The hose of an air-driven training glove plugs into a table unit. Pulling it out is also a way to free the hand, so a weak user must manage it.

Datum: the outer face of the unit's rear wall, on the socket's axis; depths run inward.

- The wall is 2.5 mm thick and leans 8°. It has a round hole of 8.4 mm, crossed by a slot 13.8 mm wide and 4.6 mm high.
- Behind it, a smooth socket of about 6.6 mm bore runs from 3.4 to 8.9 mm depth. An O-ring, 4 × 1.5 mm, must seal there. The socket is 9 mm across outside, and the room on each side of it is free to 5.9 mm depth.
- The hose is soft, with 4 mm bore.
- Pressure reaches 1.3 bar in a fault, which pushes the plug out with 4.4 N. It must hold against that, and let go at a straight pull of roughly 15 N.
- It is plugged in daily.
- 30,000 a year.

The plug must snap and release every day, so I mould it in acetal, with a spring arm on each side. Each arm is 1.2 mm thick and 4 mm wide, and bends 0.6 mm in the slot. Over about 10.3 mm that is 1.5 × 1.2 × 0.6 / 10.3² = 1% strain. The hook's back is a 55° ramp, so a straight pull frees it. The pull of about 15 N is to be tested.

An 8.2 mm pilot fills the wall's hole and takes side loads off the seal. The stem is 6.3 mm, with a groove of 4.16 mm diameter that squeezes the O-ring by nearly a fifth. The fitted ring is about 7.2 mm across and passes the hole untouched.

The grip is 12.5 mm long and grooved for the fingers, and ends in a barb for the hose. Core pins from both ends form the air passage and meet at its 2 mm waist.

The model, in build123d:

```python
"""Hose plug. Its stem points to -y from the grip's face, y = 0, which stands 0.9 mm outside the wall's outer face when plugged in"""

import math
from build123d import *

PLAY = 0.1
DRAFT = 1
BARB_D = 4.3
BARB_BEAD = 4.8
BARB_LONG = 6
PLUG_STEM, PLUG_LONG, PLUG_GRIP, PLUG_RIB, PLUG_CORE, PLUG_BORE, PLUG_WAIST = 6.3, 9.5, 12.5, 9.5, 7, 2, 4
PILOT_D, PILOT_LONG, PORT_LEAD = 8.2, 3.4, 0.5  # a pilot on the plug fills the hole in the unit's wall, which the 7.2 mm O-ring passes untouched
LATCH_X, LATCH_THICK, LATCH_HIGH, LATCH_ROOT, LATCH_AT, LATCH_HOOK = 6.8, 1.2, 4, 6, 3.6, 0.7  # an arm on each side of the plug catches behind the unit's wall
SEAL_BORE = 4
SEAL_GROOVE = 2
SEAL_AT = 6.8


def outline(corners):
    """A face through corners (x, y) or (x, y, radius)."""
    with BuildSketch() as face:
        with BuildLine():
            Polyline([c[:2] for c in corners], close=True)
        make_face()
        for radius in sorted({c[2] for c in corners if len(c) > 2}):
            fillet([v for v in face.vertices() if any(c[2:] == (radius,) and math.dist(c[:2], (v.X, v.Y)) < 0.001 for c in corners)], radius)
    flat = face.face()
    return flat if flat.normal_at().Z > 0 else -flat


def barb_line(y, sign=1, d=BARB_D, bead=BARB_BEAD, long=BARB_LONG):
    """The outline of a hose barb that starts at y."""
    return [(r, y + sign * along) for r, along in ((d / 2, 0), (d / 2, long - 2.8), (bead / 2, long - 2.4), (d / 2 - 0.15, long))]


stem, groove, bore, inner = PLUG_STEM / 2, SEAL_BORE / 2 + 0.08, PLUG_BORE / 2, LATCH_X - LATCH_THICK
front, rear = -SEAL_AT - SEAL_GROOVE / 2, -SEAL_AT + SEAL_GROOVE / 2
ribs = [(r, k * 3.5 + y) for k in range(3) for r, y in ((PLUG_RIB / 2, 2), (PLUG_CORE / 2, 2.05), (PLUG_CORE / 2, 3.45), (PLUG_RIB / 2, 3.5))]
with BuildPart() as piece:
    with BuildSketch():
        add(outline([(bore + 0.15, -PLUG_LONG), (stem - 0.5, -PLUG_LONG), (stem, 1 - PLUG_LONG), (stem, front), (groove, front), (groove, rear),
                     (stem, rear), (stem, -PILOT_LONG - 0.05), (PILOT_D / 2 - PORT_LEAD, -PILOT_LONG), (PILOT_D / 2, PORT_LEAD - PILOT_LONG), (PILOT_D / 2, 0), (PLUG_RIB / 2, 0.05), *ribs, (PLUG_RIB / 2, PLUG_GRIP - 0.05), *barb_line(PLUG_GRIP),
                     (bore + 0.15, PLUG_GRIP + BARB_LONG), (bore, PLUG_WAIST)]))
    revolve(axis=Axis.Y)
    with BuildSketch():  # room for the arms
        with GridLocations(PILOT_D + 2 * PLAY + PLUG_CORE, 0, 2, 1):
            Rectangle(PLUG_CORE, 2 * LATCH_ROOT)
    extrude(amount=PLUG_RIB, both=True, taper=-DRAFT / 2, mode=Mode.SUBTRACT)
    with BuildSketch():  # a 30 degree lead-in, and a 55 degree ramp that lets go at a pull of about 15 N
        add(outline([(stem, LATCH_ROOT), (inner, LATCH_ROOT), (inner, -LATCH_AT - 2.2), (LATCH_X - 0.1, -LATCH_AT - 2.2), (LATCH_X + LATCH_HOOK, -LATCH_AT - 0.8),
                     (LATCH_X + LATCH_HOOK, -LATCH_AT - 0.5), (LATCH_X, -LATCH_AT), (LATCH_X, LATCH_ROOT), (LATCH_X + LATCH_HOOK, LATCH_ROOT + 0.7),
                     (LATCH_X + LATCH_HOOK, LATCH_ROOT + 2.5), (stem, LATCH_ROOT + 2.5)]))
        mirror(about=Plane.YZ)
    extrude(amount=LATCH_HIGH / 2, both=True)

result = piece.part
```
